Three of these, 120 degrees apart, grip round blanks from 5 to 100 mm outside and bores from 35 to 125 mm, though each carrier moves only 20 mm; the user may refit them with a hex key. The carrier is a 6.5 mm wide rib, 3 mm proud of the gripper's top, with two M4 threads 18 mm apart on the radius and a 3 mm dowel, 3.5 mm proud, midway; the outer thread is 45.5 mm from the axis when open and 4 mm from the rib's outer end, and a fixed plate, 0.5 mm below the rib's face, leaves 7.3 mm free to each side of the rib's middle from 7.6 mm off the axis outward. Together they hold blanks of up to 10 kg. Each presses with 204 N at 37 mm above the rib, or 612 N if it alone meets an obstacle, among coolant and chips, must stay within 55 mm above the rib and 80 mm from the axis, and 1,800 are needed a year.

Twenty millimetres of travel cover 40 mm of diameter, so one face can't span the range. I give the finger three steps 18 mm apart, which overlap by 4 mm: 2-42, 38-78 and 74-114 mm. With three screw bores at the same 18 mm pitch and two dowel holes it can be turned end for end, and then grips bores from 28 to 140 mm.

It is milled from 7075, which is light and stronger than 6061, then tumbled. At 37 mm up, 612 N pulls on the inner screw with about 1,000 N, which an M4 bears easily. Skirts 2 mm deep straddle the rib with 0.04 mm of play and keep the finger straight.

The gripping noses are 3 mm wide with 30 degree bevels, so three of them meet round a 2 mm pin without touching. Grooves 0.5 mm deep at 2 mm pitch let coolant escape, but the 1 mm flats between them don't bite, so friction alone holds a blank: at 3 x 204 N it carries 122 N at a friction of 0.2, but only 61 N, or 6 kg, at the 0.1 of an oiled blank. That misses the 10 kg, so a heavier oiled blank must rest on the treads, with the fingers pointing up. The two lower treads are sunk 1 mm next to the riser, so a burr on the blank's edge does not lift it.

CAD program (CadQuery, mm):

```python
"""Finger. The origin is on the seat, at the middle screw; turned end for end about it, the finger grips from inside."""

from math import radians, tan
import cadquery as cq

STEP_RUN = 18
STEP_RISE = 16
EDGE = 0.3
PIN_SLIP = 0.03  # dowel holes over size
RIB_W = 6.5
FINGER_L = 49
FINGER_W = 14.5
LOW_STEP_H = 7
NOSE_W = 3
NOSE_BEVEL = 30
FLANK_R = 2
SKIRT_L = 35
SKIRT_H = 2
RIB_PLAY = 0.04
TREAD_L = 13.9
TREAD_R = 35
RELIEF_H = 1
SERRATION_PITCH = 2
SERRATION_DEPTH = 0.5
SERRATION_START = 1.5
FINGER_BORE_D = 8
FINGER_FLOOR = 2
FINGER_PIN_D = 3  # ISO 2338
FINGER_PIN_L = 8
THREADS = {2: (0.4, 2.2), 2.5: (0.45, 2.7), 3: (0.5, 3.4), 4: (0.7, 4.5), 5: (0.8, 5.5), 6: (1, 6.6)}


def turned(points):
    """A solid of revolution about Z from (radius, z) corners."""
    return cq.Workplane("XZ").polyline(points).close().revolve(360, (0, 0, 0), (0, 1, 0))


def drill_point(d):
    return d / 2 * tan(radians(20))


def reamed(d, depth):
    """A blind dowel hole above z = 0, with a lead-in and the drill's hole beyond the reamer's."""
    core, end = d - 0.2, depth + 0.6
    return turned([(0, 0), (d / 2 + EDGE, 0), (d / 2, EDGE), (d / 2, depth), (core / 2, depth), (core / 2, end), (0, end + drill_point(core))])


STEPS = [(-FINGER_L / 2 + k * STEP_RUN, LOW_STEP_H + k * STEP_RISE) for k in range(3)]  # gripping face, tread


def step(face, tread):
    half, nose, back = FINGER_W / 2, NOSE_W / 2, FINGER_L / 2
    bevel = (half - nose) * tan(radians(NOSE_BEVEL))
    return (
        cq.Workplane("XY")
        .polyline([(face, nose), (face, -nose), (face + bevel, -half), (back - bevel, -half), (back, -nose), (back, nose), (back - bevel, half), (face + bevel, half)])
        .close()
        .extrude(tread)
        .edges("|Z")
        .edges("<Y or >Y")
        .fillet(FLANK_R)
    )


def serrations(top, bottom):
    return [top - SERRATION_START - k * SERRATION_PITCH for k in range(int((top - bottom - SERRATION_START - 1) / SERRATION_PITCH) + 1)]


deep = SERRATION_DEPTH
finger = step(*STEPS[2])
for face, tread in STEPS[:2]:
    relief = turned([(TREAD_R, 0), (TREAD_R + RELIEF_H, -RELIEF_H), (3 * TREAD_R, -RELIEF_H), (3 * TREAD_R, 0)])
    finger = finger.union(step(face, tread).cut(relief.translate((face + TREAD_L - TREAD_R, 0, tread))))

gap = RIB_W + RIB_PLAY
skirt = (
    cq.Workplane("XY")
    .pushPoints([(0, -(FINGER_W + gap) / 4), (0, (FINGER_W + gap) / 4)])
    .rect(SKIRT_L, (FINGER_W - gap) / 2)
    .extrude(-SKIRT_H)
)
finger = finger.union(skirt)

grooves = cq.Workplane("XZ")
for (face, tread), below in zip(STEPS, (0, STEPS[0][1], STEPS[1][1])):
    for z in serrations(tread, below):
        grooves = grooves.polyline([(face, z + deep), (face, z - deep), (face + deep, z)]).close()
for z in serrations(STEPS[2][1], 0):
    grooves = grooves.polyline([(FINGER_L / 2, z - deep), (FINGER_L / 2, z + deep), (FINGER_L / 2 - deep, z)]).close()
finger = finger.cut(grooves.extrude(FINGER_W / 2, both=True))

screws = [(k * STEP_RUN, 0) for k in (-1, 0, 1)]
finger = finger.cut(cq.Workplane("XY", origin=(0, 0, FINGER_FLOOR)).pushPoints(screws).circle(FINGER_BORE_D / 2).extrude(STEPS[2][1]))
finger = finger.cut(cq.Workplane("XY").pushPoints(screws).circle(THREADS[4][1] / 2).extrude(FINGER_FLOOR))
for x in (-STEP_RUN / 2, STEP_RUN / 2):
    finger = finger.cut(reamed(FINGER_PIN_D + PIN_SLIP, FINGER_PIN_L / 2).translate((x, 0, 0)))

result = finger
```
